- First shaft of a gearbox, turned by a belt clutch at 1,228 rpm.
- Datum: inner face of the left bearing; x to the right.
- Bearings: 25 x 52 x 15, from x -15 to 0 and from 224 to 239.
- Clutch hub: bore 25, keyed with an 8 x 7 x 50 key, from x -182 to -120. The pulley has its own bearing, so the hub brings torque only. The clutch also brings the shaft seal, which runs on the nose left of the bearing.
- A 36-tooth gear of module 3 stays fixed at x 8 to 38, with its teeth at 8 to 24.
- A cluster of gears slides between x 53 and 213. In first gear its 17-tooth gear of module 3 stands at x 53 to 69 and can carry the whole torque.
- All gears have bores for a 24-tooth involute spline of module 1.25 with a pressure angle of 20 degrees.
- Torque: 183 N m at work, 250 N m when the clutch slips.
- Oil splash inside the case. 300 a year.

Bending in first gear decides the steel. At 250 N m the 17-tooth gear is pushed aside with 250,000 / 25.5 / cos 20° = 10,430 N. It stands 68.5 mm from the middle of the left bearing and 170.5 mm from that of the right, so the shaft bends with 10,430 x 68.5 x 170.5 / 239 = 510,000 N mm. On the spline's 26.9 mm root that is 32 x 510,000 / (π x 26.9³) = 267 MPa, or 290 MPa together with 65 MPa of torsion. In the keyed nose, counting only the 21 mm circle left beside the keyway, the shear stress is 16 x 250,000 / (π x 21³) = 137 MPa, which weighs as much as 137 x √3 = 237 MPa of tension. 42CrMo4, bought quenched and tempered, yields at 750 MPa in this size, 2.6 times the worst of these. At work, with 183 N m, the bending is 195 MPa and reverses at every turn; the steel endures roughly 300 MPa at a hobbed spline. So it needs no hardening after turning.

The shaft is turned from 34 mm bar to a length of 414 mm. One spline runs the full 224 mm between the bearings: it drives the fixed gear and guides the sliding cluster, and can be hobbed in one pass. Its 32.5 mm tips also form the shoulders for both bearings.

Two circlip grooves hold the fixed gear from either side. They are 30.3 mm in diameter, shallower than the spline's root, so they don't weaken the shaft.

The bearing seats are ground to 25.01 mm for a tight fit. The nose is 24.96 mm, so the left bearing passes over it freely and the clutch hub slides on. The clutch's seal runs on it too, so the nose is plunge ground to Ra 0.2 to 0.8, without spiral marks that would pump oil out.

CAD program (CadQuery, mm):

```python
"""Input shaft, built along z from its clutch end: z is the brief's x + 175. Names in _X count from midway between the bearings."""

import math
import cadquery as cq


def polar(radius, angle):
    return radius * math.cos(math.radians(angle)), radius * math.sin(math.radians(angle))


LEAD_IN = 0.5
SEAT_25 = 25.01  # k6
SMALL_SPLINE = (1.25, 24)  # involute: module, teeth
SMALL_TIP = 32.5
GEAR_CIRCLIP = (1.5, 30.3, 1.6)
SPLINE_PLAY = 0.12
FACE = 16
HUB_L = 14
BEARING_X = 112
TAKE_OFF_X = -104
GEARBOX_SHAFT_L, INPUT_NOSE, KEY, KEY_Z = 2 * (BEARING_X + 15), 160, (8, 7, 50), 30  # DIN 6885 key
NOSE_D = 24.96
LENGTH = INPUT_NOSE + GEARBOX_SHAFT_L
SPLINE_START, SPLINE_END = INPUT_NOSE + 15, LENGTH - 15
KEYWAY_FLOOR = 8.5


def flank(module, teeth, backlash, low, high, count):
    """(radius, half the tooth's angle) up a 20 degree involute flank."""
    pitch_r, pressure = module * teeth / 2, math.radians(20)
    base_r = pitch_r * math.cos(pressure)
    start = max(low, base_r)
    radii = [low] * (low < base_r) + [start + (high - start) * k / (count - 1) for k in range(count)]
    rolls = [math.acos(min(1, base_r / r)) for r in radii]
    return [(r, math.degrees((math.pi * module / 2 - backlash) / 2 / pitch_r + math.tan(pressure) - pressure - math.tan(a) + a)) for r, a in zip(radii, rolls)]


def tooth_gaps(module, teeth, backlash, start, end):
    """What the hob takes from a blank; a tooth stands on +x."""
    side = flank(module, teeth, backlash, module * (teeth / 2 - 1.25), module * (teeth / 2 + 1.03), 3)
    right = [polar(r, a) for r, a in side]
    left = [polar(r, 360 / teeth - a) for r, a in side]
    gap = (
        cq.Workplane("XY", origin=(0, 0, start))
        .moveTo(*right[0])
        .lineTo(*right[1])
        .threePointArc(right[2], right[3])
        .lineTo(*polar(side[-1][0] + module, 180 / teeth))
        .lineTo(*left[3])
        .threePointArc(left[2], left[1])
        .lineTo(*left[0])
        .close()
        .extrude(end - start)
        .val()
    )
    return cq.Compound.makeCompound(
        [gap.rotate(cq.Vector(0, 0, 0), cq.Vector(0, 0, 1), 360 * k / teeth) for k in range(teeth)]
    )


# Bar of 42CrMo4 is bought quenched and tempered.
nose_r, seat_r, tip_r = NOSE_D / 2, SEAT_25 / 2, SMALL_TIP / 2
shaft = (
    cq.Workplane("XZ")
    .polyline([
        (0, 0),
        (nose_r - LEAD_IN, 0),
        (nose_r, LEAD_IN),
        (nose_r, INPUT_NOSE),
        (seat_r, INPUT_NOSE),
        (seat_r, SPLINE_START),
        (tip_r - LEAD_IN, SPLINE_START),
        (tip_r, SPLINE_START + LEAD_IN),
        (tip_r, SPLINE_END - LEAD_IN),
        (tip_r - LEAD_IN, SPLINE_END),
        (seat_r, SPLINE_END),
        (seat_r, LENGTH - LEAD_IN),
        (seat_r - LEAD_IN, LENGTH),
        (0, LENGTH),
    ])
    .close()
    .revolve(360, (0, 0), (0, 1))
)

# a circlip on each side of the fixed gear
groove_d, groove_width = GEAR_CIRCLIP[1:]
gear_z = INPUT_NOSE + GEARBOX_SHAFT_L / 2 + TAKE_OFF_X
for z in (gear_z - groove_width, gear_z + FACE + HUB_L):
    shaft = shaft.cut(
        cq.Workplane("XY", origin=(0, 0, z)).circle(groove_d).circle(groove_d / 2).extrude(groove_width)
    )

shaft = shaft.cut(tooth_gaps(*SMALL_SPLINE, SPLINE_PLAY, SPLINE_START, SPLINE_END))

key_width, key_height, key_length = KEY
keyway = (
    cq.Workplane("YZ", origin=(KEYWAY_FLOOR, 0, KEY_Z))
    .slot2D(key_length, key_width, 90)
    .extrude(key_height)
)

result = shaft.cut(keyway)
```
